- Body of a pneumatic gripper: cylinder, jaw guide and robot mount. 1,500 a year, indoors.
- Datum: centre of the underside; X is jaw travel, Z points up to the robot.
- Robot adapter on top: four M5 on 42 (X) x 27, two 4 mm dowels at X ±21. It bears only beyond X ±18.
- Two steel jaws slide along X: crossbar 19.94 wide from Z 6.03 to 12.97, neck 13.4 wide. Each may press upward with 750 N near its outer end.
- On the Z axis, a 9.94 mm ground rod with up to 390 N sideways. Its wedge head, 30.4 x 10.5, rises to Z 15.
- Piston on that rod: brim 27.7 across, 5.5 thick, 6 mm stroke, with a seal for a 28 mm bore. A spring of 15.1 mm inner diameter stands below it.
- Cap 34.6 wide, held by M3 screws at X ±9, Y ±15.25. Two 3 mm sleeves at X ±14.25, Y -12 locate it.
- Each jaw carries a trip dog for a switch: its nose, 4.8 wide, rises to Z 17 and comes in as far as X ±17.5.
- A switch clamp on each end, on M2.5 screws at Y ±6.5, Z 27. A cover sheet on the underside, on M2 screws at X ±5.5, Y ±9.25.
- Air to 6.5 bar through two M5 elbows on the front.

One block of 7075 can be cylinder, guide and mount at once, so these three need no aligning at assembly. I mill it from bar and bore cylinder and rod guide in one chucking. Hard anodising gives the jaws and the seal a wearing surface.

The heights stack up from the guide. The T-slot's roof is at Z 13, and a pocket to 15.5 clears the wedge head. The cylinder floor at 20 leaves 4.5 mm between them. Add 6 mm of stroke and the 5.5 mm brim, and the cap seats at 31.5, so floor and cap are the stops.

A 14.5 mm boss rises inside the spring to Z 28. It centres the spring and gives the rod a 9.2 mm land below its seal: 390 / (9.2 x 10) = 4.2 MPa on average.

The lips under the jaws are 6 mm thick. The cap lies in a 35 mm channel between two shoulders, which carry the M5 threads and dowel holes.

The model, in FreeCAD:

```python
"""Housing."""

import math
import FreeCAD as App
import Part
from FreeCAD import Vector

EDGE = 0.3  # edge breaks and lead-ins
DRILL_POINT = 140
PITCH = {2: 0.4, 2.5: 0.45, 3: 0.5, 4: 0.7, 5: 0.8}  # ISO metric coarse
BODY_L, BODY_W, BODY_H = 52, 36, 37
GUIDE_L, GUIDE_END_W, LEDGE_Z, STEP_L = 63, 30, 10, 56
STEP_Z = 16
BEVEL, END_BEVEL = 5, 1  # round the underside
CHANNEL_L, SEAT_Z = 35, 31.5  # the cap sits between the shoulders
NECK_W, BAR_W, LIP_Z, ROOF_Z = 14, 20, 6, 13  # T-slot
POCKET_L, POCKET_W, POCKET_R, POCKET_Z = 35, 12.6, 3.4, 15.5  # room for the wedge above the slot
DOG_ROOM_X, DOG_ROOM_W, DOG_ROOM_Z = 16.5, 9, 17.4  # room for the noses of the trip dogs
BORE_D, FLOOR_Z, ROD_D = 28, 20, 10  # cylinder and rod guide, both H7
BOSS_D, BOSS_Z = 14.5, 28  # centres the spring and gives the rod a land 9.2 long: 4.2 MPa on average under 390 N sideways
SEAL_LEAD = 0.7  # length of the 30 degree lead-in that the piston seal passes
SEAL_RISE = SEAL_LEAD * math.tan(math.radians(30))
ROD_GROOVE_D, ROD_GROOVE_W, ROD_SEAL_Z = 12.5, 2, BOSS_Z - 2
MOUNT_X, MOUNT_Y, MOUNT_THREAD = 21, 13.5, 10  # robot side: 4 x M5 on 42 x 27
DOWEL_D, DOWEL_DEPTH = 4, 8  # robot side: 2 x 4 H7, 42 apart, for ISO 8734 dowels
DOWEL_DRILL_D, DOWEL_DRILL_DEPTH = DOWEL_D - 0.2, DOWEL_DEPTH + 1
HEAD_BORE_D, MOUNT_BORE_DEPTH = 8, 4.7  # counterbores for ISO 4762 M4 mounting screws
SIDE_HOLE_D, SIDE_HOLE_Z, SIDE_BORE_DEPTH = 4.5, 20.5, 8  # side mounting
SIDE_SEAT = 2  # depth of its two 6 H7 seats for centring sleeves, in the back
LABEL_L = 20
LABEL_H = 5.3
LABEL_Z = 24.4
RECESS_DEPTH, RECESS_GAP = 0.3, 0.3
PORT_X, PORT_Z, PORT_THREAD, PORT_DEPTH = 14.25, 26.5, 6, 7.5  # M5 ports
RISER_Y = 12  # upright passages, in line with the ports
AIR_D = 2
GALLERY_DEPTH, GALLERY_THREAD = 29.5, 4  # drilled from the back along the floor and plugged M3: joins both closing risers to the bore
GUTTER_W, GUTTER_DEPTH, GUTTER_R = 3, 0.6, (9, 12.3)  # lets air under the piston at its stop
PURGE_Z, PURGE_THREAD = 10.5, 6.5  # M5 purge and grease holes
RING_SEAT_D, RING_SEAT_DEPTH = 5.5, 0.8  # face seals: O-rings 3.5 x 1, squeezed 20% by the cap
CAP_SLEEVE_D = 3
CAP_SLEEVE_SUNK = 2.2
CAP_SCREW_X = 9
CAP_SCREW_Y = 15.25
CAP_THREAD = 7.3
NECK_R = 0.5
SLEEVE_D = 6
COVER_SCREW_X = 5.5
COVER_SCREW_Y = 9.25
COVER_THREAD = 4.1
CLAMP_Z = 27
CLAMP_SCREW_Y = 6.5
CLAMP_THREAD = 5.3
SIDES = (1, -1)


def corners(x, y):
    return [(x, y), (-x, y), (-x, -y), (x, -y)]


MOUNT_HOLES = corners(MOUNT_X, MOUNT_Y)
CAP_SCREWS = corners(CAP_SCREW_X, CAP_SCREW_Y)
COVER_SCREWS = corners(COVER_SCREW_X, COVER_SCREW_Y)
DOWEL_HOLES = [(side * MOUNT_X, 0) for side in SIDES]
OPEN_REAR, CLOSE_REAR, CLOSE_FRONT, OPEN_FRONT = corners(PORT_X, RISER_Y)
RISERS = [OPEN_FRONT, CLOSE_REAR, CLOSE_FRONT]
SLEEVED = [OPEN_FRONT, CLOSE_FRONT]  # both at the front: a cap that is turned round stands on them, 2.8 proud


def on_top(points, z):
    return [App.Placement(Vector(x, y, z), App.Rotation()) for x, y in points]


def underneath(points, z):
    return [App.Placement(Vector(x, y, z), App.Rotation(Vector(1, 0, 0), 180)) for x, y in points]


def on_wall(x, z, side=-1):
    """A place on the housing's front (-1) or back (1), looking outward."""
    return App.Placement(Vector(x, side * BODY_W / 2, z), App.Rotation(Vector(1, 0, 0), -90 * side))


def on_end(x, y, z):
    """A place that looks outward along X."""
    return App.Placement(Vector(x, y, z), App.Rotation(Vector(0, 1, 0), math.copysign(90, x)))


def core_d(thread):
    return thread - PITCH[thread]


def core_depth(thread, length):
    """How deep a blind thread is drilled."""
    return length + 1.6 * PITCH[thread]


def point_h(d):
    return d / 2 / math.tan(math.radians(DRILL_POINT / 2))


def polygon(points):
    """A flat face from its corners."""
    return Part.Face(Part.makePolygon(points + points[:1]))


def turned(*outline):
    """A solid of revolution about Z, from (diameter, z) corners."""
    profile = polygon([Vector(d / 2, 0, z) for d, z in outline])
    return profile.revolve(Vector(0, 0, 0), Vector(0, 0, 1), 360)


def bored(d, depth):
    """A plain cylinder, down from the origin."""
    return Part.makeCylinder(d / 2, depth, Vector(0, 0, -depth))


def drilled(d, depth):
    """A hole with a drill's point, down from the origin."""
    return turned((0, 0), (d, 0), (d, -depth), (0, -depth - point_h(d)))


def tapped(thread, length, depth=None):
    """A thread and its core hole, down from the origin."""
    core = drilled(core_d(thread), depth or core_depth(thread, length))
    return core.fuse(bored(thread, length))


def seat(d, depth, lead=EDGE):
    """A flat-bottomed seat with a lead-in, down from the origin."""
    return turned((0, 0), (d + 2 * lead, 0), (d, -lead), (d, -depth), (0, -depth))


def rounded_box(length, width, height, r):
    """A box with round upright edges, centred on the origin and standing on it."""
    box = Part.makeBox(length, width, height, Vector(-length / 2, -width / 2, 0))
    upright = [e for e in box.Edges if abs(e.CenterOfMass.z - height / 2) < 1e-6]
    return box.makeFillet(r, upright)


def slot(length, width, depth):
    """A slot with round ends along X, down from the origin."""
    r = width / 2
    x = length / 2 - r
    outline = Part.Wire([
        Part.LineSegment(Vector(-x, -r, 0), Vector(x, -r, 0)).toShape(),
        Part.Arc(Vector(x, -r, 0), Vector(x + r, 0, 0), Vector(x, r, 0)).toShape(),
        Part.LineSegment(Vector(x, r, 0), Vector(-x, r, 0)).toShape(),
        Part.Arc(Vector(-x, r, 0), Vector(-x - r, 0, 0), Vector(-x, -r, 0)).toShape(),
    ])
    return Part.Face(outline).extrude(Vector(0, 0, -depth))


def cut_at(shape, places, tool):
    """Cuts the tool from the shape at each place."""
    for place in places:
        shape = shape.cut(tool.transformed(place.toMatrix()))
    return shape


def both_sides(half):
    """An outline from its half on the plus side."""
    return half + [(-u, v) for u, v in reversed(half)]


HOUSING_PLAN = both_sides([(BODY_L / 2, -BODY_W / 2), (GUIDE_L / 2, -GUIDE_END_W / 2), (GUIDE_L / 2, GUIDE_END_W / 2), (BODY_L / 2, BODY_W / 2)])

housing = polygon([Vector(x, y, 0) for x, y in HOUSING_PLAN]).extrude(Vector(0, 0, BODY_H))

# Stepped ends and the channel for the cap
steps = both_sides([(GUIDE_L / 2 - END_BEVEL, 0), (GUIDE_L / 2, END_BEVEL), (GUIDE_L / 2, LEDGE_Z), (STEP_L / 2, LEDGE_Z), (STEP_L / 2, STEP_Z),
                    (BODY_L / 2, STEP_Z), (BODY_L / 2, BODY_H), (CHANNEL_L / 2, BODY_H), (CHANNEL_L / 2, SEAT_Z)])
housing = housing.common(polygon([Vector(x, -BODY_W, z) for x, z in steps]).extrude(Vector(0, 2 * BODY_W, 0)))
rims = []
for edge in housing.Edges:
    center = edge.CenterOfMass
    on_side = abs(abs(center.y) - BODY_W / 2) < 1e-6 and center.z > STEP_Z
    if on_side or abs(center.z - BODY_H) < 1e-6:
        rims.append(edge)
housing = housing.makeChamfer(EDGE, rims)

# Lower bevels and the T-slot
t_slot = both_sides([(NECK_W / 2 + EDGE, 0), (NECK_W / 2, EDGE), (NECK_W / 2, LIP_Z - NECK_R), (NECK_W / 2 + NECK_R, LIP_Z),
                     (BAR_W / 2, LIP_Z), (BAR_W / 2, ROOF_Z)])
bevels = [[(side * (BODY_W / 2 - BEVEL), 0), (side * BODY_W / 2, 0), (side * BODY_W / 2, BEVEL)] for side in SIDES]
for outline in bevels + [t_slot]:
    housing = housing.cut(polygon([Vector(-GUIDE_L, y, z) for y, z in outline]).extrude(Vector(2 * GUIDE_L, 0, 0)))

# Room for the wedge and the trip dogs
housing = cut_at(housing, on_top([(0, 0)], ROOF_Z), rounded_box(POCKET_L, POCKET_W, POCKET_Z - ROOF_Z, POCKET_R))
housing = cut_at(housing, on_top([(side * (DOG_ROOM_X + POCKET_L / 2), 0) for side in SIDES], ROOF_Z),
                 rounded_box(POCKET_L, DOG_ROOM_W, DOG_ROOM_Z - ROOF_Z, POCKET_R))

# Cylinder, the boss with the rod guide, and the rod seal's groove
housing = housing.cut(turned((0, SEAT_Z), (BORE_D + 2 * SEAL_RISE, SEAT_Z), (BORE_D, SEAT_Z - SEAL_LEAD), (BORE_D, FLOOR_Z), (BOSS_D, FLOOR_Z),
                             (BOSS_D, BOSS_Z - EDGE), (BOSS_D - 2 * EDGE, BOSS_Z), (ROD_D + 2 * EDGE, BOSS_Z), (ROD_D, BOSS_Z - EDGE),
                             (ROD_D, POCKET_Z + EDGE), (ROD_D + 2 * EDGE, POCKET_Z), (0, POCKET_Z)))
housing = housing.cut(Part.makeCylinder(ROD_GROOVE_D / 2, ROD_GROOVE_W, Vector(0, 0, ROD_SEAL_Z - ROD_GROOVE_W / 2)))

# Mounting from the robot side, the finger side and the front
housing = cut_at(housing, on_top(MOUNT_HOLES, BODY_H), tapped(5, MOUNT_THREAD, BODY_H))
housing = cut_at(housing, on_top(DOWEL_HOLES, BODY_H), drilled(DOWEL_DRILL_D, DOWEL_DRILL_DEPTH))
housing = cut_at(housing, on_top(DOWEL_HOLES, BODY_H), seat(DOWEL_D, DOWEL_DEPTH))
housing = cut_at(housing, underneath(MOUNT_HOLES, 0), bored(HEAD_BORE_D, MOUNT_BORE_DEPTH))
side_holes = [on_wall(side * MOUNT_X, SIDE_HOLE_Z) for side in SIDES]
housing = cut_at(housing, side_holes, drilled(SIDE_HOLE_D, BODY_W))
housing = cut_at(housing, side_holes, seat(HEAD_BORE_D, SIDE_BORE_DEPTH))
housing = cut_at(housing, [on_wall(side * MOUNT_X, SIDE_HOLE_Z, 1) for side in SIDES], seat(SLEEVE_D, SIDE_SEAT))

# Threads for the cap, the cover sheet and the clamps
housing = cut_at(housing, on_top(CAP_SCREWS, SEAT_Z), tapped(3, CAP_THREAD))
housing = cut_at(housing, underneath(COVER_SCREWS, 0), tapped(2, COVER_THREAD))
housing = cut_at(housing, [on_end(x, y, CLAMP_Z) for x, y in corners(BODY_L / 2, CLAMP_SCREW_Y)], tapped(2.5, CLAMP_THREAD))

# Ports
housing = cut_at(housing, [on_wall(side * PORT_X, PORT_Z) for side in SIDES], tapped(5, PORT_THREAD, PORT_DEPTH))
housing = cut_at(housing, [on_wall(0, PURGE_Z, side) for side in SIDES], tapped(5, PURGE_THREAD, BODY_W / 2))

# Air passages
housing = cut_at(housing, on_top([OPEN_FRONT], SEAT_Z), drilled(AIR_D, SEAT_Z - PORT_Z))
housing = cut_at(housing, on_top([CLOSE_FRONT, CLOSE_REAR], SEAT_Z), drilled(AIR_D, SEAT_Z - FLOOR_Z + AIR_D / 2))
housing = cut_at(housing, [on_wall(-PORT_X, FLOOR_Z, 1)], tapped(3, GALLERY_THREAD, GALLERY_DEPTH))
housing = cut_at(housing, on_top([(-sum(GUTTER_R) / 2, 0)], FLOOR_Z),
                 slot(GUTTER_R[1] - GUTTER_R[0] + GUTTER_W, GUTTER_W, GUTTER_DEPTH))
housing = cut_at(housing, on_top(RISERS, SEAT_Z), bored(RING_SEAT_D, RING_SEAT_DEPTH))
housing = cut_at(housing, on_top(SLEEVED, SEAT_Z - RING_SEAT_DEPTH), seat(CAP_SLEEVE_D, CAP_SLEEVE_SUNK - RING_SEAT_DEPTH))

# Recess for the label
housing = cut_at(housing, [on_wall(0, LABEL_Z)], slot(LABEL_L + RECESS_GAP, LABEL_H + RECESS_GAP, RECESS_DEPTH))

result = housing.removeSplitter()
Part.show(result)
```
